Each end wall of a lift-out basket hangs from a fixed sleeve 27 mm across by one of these parts. From the sleeve's centre, the wall offers an M4 bolt 13.3 mm ahead and 33.8 mm up, and a 3.5 mm tapping screw 22.3 mm ahead and 21.2 mm down. The part must stay behind the basket's sheet back wall, whose top edge lies 24 mm ahead of the sleeve's centre and about level with it, and which slopes forward 19° from upright on its way down. The full basket bears on the sleeve with 32 N downward and, because its weight lies ahead, pulls forward on it with about 40 N. It must lift straight up without tools, and a heel lower down, which reaches 22 mm below the centre of its own tube, has to let go last so that the basket can't swing while it is still hooked. It gets wet, and 8,000 a year are used.

The hook is a flat steel blank, 2 mm DC01, with every feature in one plane. At 8,000 a year a compound die pays, piercing both holes and cutting the outline in one stroke. Tumbling rounds the edges that slide on the sleeve, and powder coating keeps off rust.

The jaw opens downward and is 27.6 mm wide, with a crown that fits the sleeve, so the basket drops on and lifts straight off. The limb behind the sleeve takes the forward pull. It is 10 mm wide, and 40 N at 13.5 mm below the crown gives 0.54 N·m, or about 16 MPa, which leaves plenty for bumps.

That limb ends 20 mm below the sleeve's centre. The heel reaches 22 mm, so the hook comes free first. The holes, 4.5 and 3.8 mm, are 55 mm apart in height, so the two fasteners stop the hook from turning.

CAD program (CadQuery, mm):

```python
"""Hook, in side view: ahead is -X, up is +Y. The sleeve's centre is at (HANG_X, HANG_Y), about (-183.7, 65.2), not at the origin."""

import math

import cadquery as cq

FINGER_SHAFT = (-191, 39)
SPACER_D = 27
TILT = 8
BACK_TOP = 66
JAW_DROP = 20
HOOK_BOLT, HOOK_SCREW = (-197, 99), (-206, 44)
HOOK_T = 2
COS, SIN = math.cos(math.radians(-TILT)), math.sin(math.radians(-TILT))
HANG_X = FINGER_SHAFT[0] * COS - FINGER_SHAFT[1] * SIN
HANG_Y = FINGER_SHAFT[0] * SIN + FINGER_SHAFT[1] * COS
SEAT = SPACER_D / 2
HOOK_HOLES = [(HOOK_BOLT, 4.5), (HOOK_SCREW, 3.8)]
HOOK_OUTLINE = [(-213, 37, 5), (HANG_X - SEAT - 0.6, 37, 5), (HANG_X - SEAT - 0.6, HANG_Y + SEAT, SEAT), (HANG_X + SEAT, HANG_Y + SEAT, SEAT),
                (HANG_X + SEAT, HANG_Y - JAW_DROP, 4), (HANG_X + SEAT + 10, HANG_Y - JAW_DROP, 4), (HANG_X + SEAT + 10, 80, 20),
                (-190, 106, 10), (-203, 106, 6), (-205.5, BACK_TOP, 20)]  # x, y, radius


def rounded(corners, thickness):
    """A plate through corners (x, y, radius)."""
    plate = cq.Workplane("XY").polyline([corner[:2] for corner in corners]).close().extrude(thickness)
    for x, y, radius in corners:
        plate = plate.edges(cq.selectors.NearestToPointSelector((x, y, thickness / 2))).fillet(radius)
    return plate


hook = rounded(HOOK_OUTLINE, HOOK_T)
for at, d in HOOK_HOLES:
    hook = hook.cut(cq.Workplane("XY").pushPoints([at]).circle(d / 2).extrude(HOOK_T))

result = hook
```
